Four tie rods hold a small air cylinder together, and each needs a nut that disappears into the end cap. The cap is aluminium. Each nut sits in a flat-bottomed well 5.5 mm wide and 10.3 mm deep, with a 3.7 mm hole in its floor.

Measured from that floor, the rod's M3 × 0.5 thread reaches 5.5 mm up into the well, and its last 1 mm is slotted for a screwdriver. The nut is tightened from behind at 0.5 N m, which pulls about 830 N, and it must come off again for seal changes. Nothing may stand out of the well. Indoors, dry. The quantity is 1,200 a year.

A standard M3 nut is 5.5 mm across flats and about 6 mm over its corners, so it won't enter the well, let alone with a socket round it. The drive has to be inside the nut.

I turn a sleeve from free-cutting 11SMnPb30, 5.3 mm across and 10 long, and tap it through. A 3 mm hexagon socket is broached 3 mm deep into the outer end, over a slightly deeper pilot hole that takes the chips. That leaves 0.9 mm of wall at the hexagon's corners and 6.5 mm of thread, so the 5.5 mm of rod never reaches the key.

The full end face bears on the floor: 11.3 mm² between 5.3 and 3.7 mm, or 73 MPa on the aluminium. The sleeve is blackened against rust.

CAD program (build123d, mm):

```python
"""Tie rod nut. It bears at z = 0."""

import math
from build123d import *

TIE_M = 3
TIE_NUT_D, TIE_NUT_L, TIE_NUT_HEX, TIE_NUT_SOCKET = 5.3, 10, 3, 3  # sleeve nuts, sunk in the cap, at 0.5 N m
UP = (Align.CENTER, Align.CENTER, Align.MIN)
DOWN = (Align.CENTER, Align.CENTER, Align.MAX)
CONE = math.tan(math.radians(31))  # height of a 118 degree drill point over its radius


def well(d, depth):
    """A flat-bottomed hole down from the current locations."""
    Cylinder(d / 2, depth, align=DOWN, mode=Mode.SUBTRACT)


def drilled(d, depth):
    """A hole that ends in the drill's point."""
    well(d, depth)
    with Locations(Location((0, 0, -depth), (180, 0, 0))):
        Cone(d / 2, 0, d / 2 * CONE, align=UP, mode=Mode.SUBTRACT)


def hex_socket(z, across, depth):
    """A broached socket down from z, over a pilot hole with chip room."""
    with Locations((0, 0, z)):
        drilled(across + 0.05, depth + 0.5)
    with BuildSketch(Plane.XY.offset(z)) as hexagon:
        RegularPolygon(across / 2, 6, major_radius=False)
    extrude(hexagon.sketch, amount=-depth, mode=Mode.SUBTRACT)


with BuildPart() as nut:
    Cylinder(TIE_NUT_D / 2, TIE_NUT_L, align=UP)
    chamfer(nut.edges().filter_by(GeomType.CIRCLE).sort_by(Axis.Z)[-1], 0.3)
    Cylinder(TIE_M / 2, TIE_NUT_L, align=UP, mode=Mode.SUBTRACT)
    hex_socket(TIE_NUT_L, TIE_NUT_HEX, TIE_NUT_SOCKET)

result = nut.part
```
